- Function: the gear that meshes with a motor-driven worm, to bend or swing a digit of a prosthetic hand. One worm turn gives 1/19 of a turn.
- Worm: single start, right-handed, module 0.5, pitch circle 5.3 mm, outside 6.3 mm, pressure angle 25°, case-hardened. Its axis runs 7.5 mm from this part's axis. It travels 90° at most: counted clockwise from the key, seen on the same face, from 90° to 180° in a digit and from 172° to 240° at the thumb's swing.
- Pin on the axis: 3 mm; it may turn in the part.
- Seat: a flat 4.22 mm from the axis. On it stands a key 2.48 mm wide and 4 mm long, which reaches to 2.5 mm from the axis. At the thumb's swing there is the key alone, without the flat.
- Room: 5.1 mm between two bushes, and 5.65 mm radius.
- Torque: 0.3 to 0.5 N m in use, 1 N m at peak, 3.4 N m standing still.
- In grease, under 0.2 m/s.
- 240 a year.

Standing still, 3.4 N m puts 3.4 / 0.00475 = 716 N on the teeth at the pitch circle. Teeth this small need a strong steel for that, so I use 31CrMoV9, quenched and tempered, then nitrided to run against the hard worm.

The rim is throated with a 3 mm radius, and the teeth wrap round the worm, so they bear along lines. They are formed as by a worm 0.05 mm larger in radius, which keeps the load off their ends. The part is 5 mm wide and 11 mm across.

Only 12 of the 19 gaps are cut. That covers the worm's travel and leaves the rim whole beside the key slot. The slot is 2.5 mm wide; its flank bears 1015 N on 4 x 1.7 mm, or 150 MPa.

A turned blank gets its flat and slot first. The teeth are then milled on five axes, clocked from that slot.

The model, in build123d:

```python
"""Sector. Worm wheel cut to a sector, with a slot for the key that holds it."""

import math
from collections import namedtuple
from build123d import *

RUNNING = 0.03
MODULE, PRESSURE_ANGLE = 0.5, 25  # 25 degrees for a thick root
WORM_PITCH_D, WORM_LEAD = 5.3, math.pi * MODULE  # a lead angle of 5.4 degrees: with its plain thrust face it locks itself down to a friction of 0.05
WORM_D, WORM_ROOT, WORM_GROOVE = WORM_PITCH_D + 2 * MODULE, WORM_PITCH_D - 2.5 * MODULE, 0.2
SECTOR_CENTRES = 7.5
SECTOR_W = 5
THROAT_R, CROWNING, TOOTH_DEPTH, GAP_WRAP = 3, 0.05, (WORM_D - WORM_ROOT) / 2, 50
Wheel = namedtuple("Wheel", "teeth centres width throat_d outside_d edge backlash gaps")
SECTOR = Wheel(19, SECTOR_CENTRES, SECTOR_W, 10.7, 11, 0.5, 0.04, range(12))  # teeth only where a worm runs: the rim stays whole beside the key slot
SECTOR_FLAT, KEY_W, KEY_TOP = 4.2, 2.5, 2.4  # flat and key slot, from the sector's axis
PIN = 3  # dowel pin ISO 2338


def contour(steps, edge, inside=False):
    """Points (along, radius) of stepped diameters, with the corners that stand out broken by edge."""
    way, points = -1 if inside else 1, []
    for k, (start, end, d) in enumerate(steps):
        for at, inboard, other in ((start, 1, k - 1), (end, -1, k + 1)):
            rise = way * (d - steps[other][2]) / 2 if 0 <= other < len(steps) else 9
            c = min(edge, 0.6 * rise, (end - start) / 3)
            points += [(at, d / 2 - way * c), (at + inboard * c, d / 2)][::inboard] if c > 0 else [(at, d / 2)]
    return points


def half_section(points, axis="X"):
    """The face to revolve, through points (along, radius)."""
    return Face(Wire.make_polygon([(a, r, 0) if axis == "X" else (r, 0, a) for a, r in points]))


def block(x, y, z):
    """A box from and to along each axis."""
    return Solid.make_box(x[1] - x[0], y[1] - y[0], z[1] - z[0], Plane((x[0], y[0], z[0])))


def wheel_rim(wheel):
    return contour([(-wheel.width / 2, wheel.width / 2, wheel.outside_d)], wheel.edge)


def gap_outline(wheel, z, spans=18):
    """What the worm's thread, thicker by the backlash and with a round crest, rolls out of the wheel at this height."""
    alpha, pitch_r, twist, centres = math.radians(PRESSURE_ANGLE), MODULE * wheel.teeth / 2, WORM_LEAD / (2 * math.pi), wheel.centres + CROWNING
    crest = centres - wheel.throat_d / 2 + TOOTH_DEPTH
    land = WORM_LEAD - WORM_GROOVE + wheel.backlash - (2 * (crest - CROWNING) - WORM_ROOT) * math.tan(alpha)
    root_r = land / 2 * math.cos(alpha) / (1 - math.sin(alpha))

    def rolled(side, run):
        """The thread's point so far from its crest meets the wheel when its normal passes through the pitch point."""
        slope = max(math.pi / 2 - run / root_r, alpha)
        flank = run - root_r * (math.pi / 2 - slope)
        r = crest - root_r * (1 - math.sin(slope)) - flank * math.cos(alpha)
        along = side * (root_r * math.cos(slope) + flank * math.sin(alpha)) + twist * math.asin(z / r)
        reach = math.sqrt(r**2 - z**2)
        aside = (reach + pitch_r - centres) / (side * math.tan(slope) * reach / r + twist * z / r**2)
        return Vector(centres - reach, aside, z).rotate(Axis.Z, math.degrees((along - aside) / pitch_r))

    ends = {side: next(k / 1000 for k in range(3000) if math.hypot(*tuple(rolled(side, k / 1000))[:2]) > wheel.outside_d / 2 + 0.2) for side in (1, -1)}
    left, right = ([rolled(side, end * k / spans) for k in range(spans + 1)] for side, end in ends.items())
    return Wire([Edge.make_spline(left[::-1] + right[1:], parameters=list(range(2 * spans + 1))), Edge.make_line(right[-1], left[-1])])


def worm_wheel(wheel):
    """A throated disc with right-handed teeth: in the middle a gap lies on +X, and a tooth on -X."""
    gap = Solid.make_loft([gap_outline(wheel, WORM_D / 2 * math.sin(math.radians(GAP_WRAP * k / 6))) for k in range(-6, 7)])
    with BuildPart() as disc:
        with BuildSketch(Plane.XZ):
            Polygon((0, -wheel.width / 2), *((r, z) for z, r in wheel_rim(wheel)), (0, wheel.width / 2), align=None)
            with Locations((wheel.throat_d / 2 + THROAT_R, 0)):
                Circle(THROAT_R, mode=Mode.SUBTRACT)
        revolve(axis=Axis.Z)
        for k in wheel.gaps or range(wheel.teeth):
            add(Rot(0, 0, 360 * k / wheel.teeth) * gap, mode=Mode.SUBTRACT)
    return disc.part


with BuildPart() as sector:
    add(worm_wheel(SECTOR))
    revolve(half_section([(-SECTOR_W / 2, 0), *contour([(-SECTOR_W / 2, SECTOR_W / 2, PIN + RUNNING)], 0.2, inside=True), (SECTOR_W / 2, 0)], "Z"), Axis.Z, mode=Mode.SUBTRACT)
    add([block((-9, 9), (-9, -SECTOR_FLAT), (-9, 9)), block((-KEY_W / 2, KEY_W / 2), (-9, -KEY_TOP), (-9, 9))], mode=Mode.SUBTRACT)

result = sector.part
```
